The top of a rehabilitation device's table unit needs a face round its keys and display. Datum: the centre of the top, y toward the keys, in mm.

- Recess in the lid: 114.4 × 80.4, corners 11.2, 1 deep, with a flat floor.
- Three round keys, 13 across, at (−24, 17), (0, 17) and (24, 17). They stand 1 above the finished face and move when pressed.
- Display window: 57 × 25, corners 3, 1 thick, stuck to the same floor at (0, −7).
- The face must end flush with the lid's rim.
- Fingers press and wipe it daily, indoors.
- Needed: 20,000 a year.

A flat face in a 1 mm recess calls for thin sheet. Black polycarbonate with adhesive on its back takes wiping and doesn't crack at the cut edges. With no height to form, a steel-rule die cuts outline and openings in one stroke.

The adhesive needs room too. Even on a usual transfer film, 0.13 mm thick, 1 mm sheet would end 1 + 0.13 − 1 = 0.13 mm above the rim, not flush. So the sheet is 0.75 mm, a stock thickness, on double-sided tape of 0.25 mm: 0.75 + 0.25 = 1 mm, level with the rim. The window, 1 mm thick, would stand 0.25 mm proud on the same tape, so its designer is asked to make it 0.75 mm thick as well.

The clearances are the real choice. The outline is 113.8 × 79.8 mm, 0.3 mm smaller than the recess all round, so the panel drops in and still looks fitted. The window's opening, 57.6 × 25.6 mm, has the same 0.3 mm gap, and its corner radius grows to 3.3 mm to keep that gap even.

The keys move, so they get more: holes of 13.8 mm leave 0.4 mm all round, and a key pressed off-centre doesn't rub. Between the key holes and the window the narrowest web is 17 − 6.9 − 5.8 = 4.3 mm, wide enough to handle and to stick down.

CAD program (CadQuery, mm):

```python
"""Face panel."""

import math
import cadquery as cq

UNIT_L, UNIT_W, UNIT_R, UNIT_TOP, RIM = 120, 86, 14, 50, 2
SEAM = 32
SHELL_DRAFT = 2.5
PLAY = 0.15
RECESS, TAPE_T = 1, 0.25  # the lid's recess, and the double-sided tape on its floor
PANEL_T = RECESS - TAPE_T  # ends flush with the lid's rim
KEY_D = 13
KEY_PITCH = 24
KEY_Y = 17
DISPLAY_Y = -7
WINDOW = (57, 25, 3)
KEYS = [(k * KEY_PITCH, KEY_Y) for k in (-1, 0, 1)]
PANEL_INSET = RIM + (UNIT_TOP - SEAM) * math.tan(math.radians(SHELL_DRAFT))
PANEL = (UNIT_L - 2 * PANEL_INSET - 4 * PLAY, UNIT_W - 2 * PANEL_INSET - 4 * PLAY, UNIT_R - PANEL_INSET - 2 * PLAY)
KEY_HOLE, WINDOW_HOLE = KEY_D + 0.8, (WINDOW[0] + 4 * PLAY, WINDOW[1] + 4 * PLAY, WINDOW[2] + 2 * PLAY)


def rounded_plate(length, width, radius):
    return cq.Workplane("XY").rect(length, width).extrude(PANEL_T).edges("|Z").fillet(radius)


keys = cq.Workplane("XY").pushPoints(KEYS).circle(KEY_HOLE / 2).extrude(PANEL_T)
window = rounded_plate(*WINDOW_HOLE).translate((0, DISPLAY_Y, 0))

result = rounded_plate(*PANEL).cut(keys).cut(window)
```
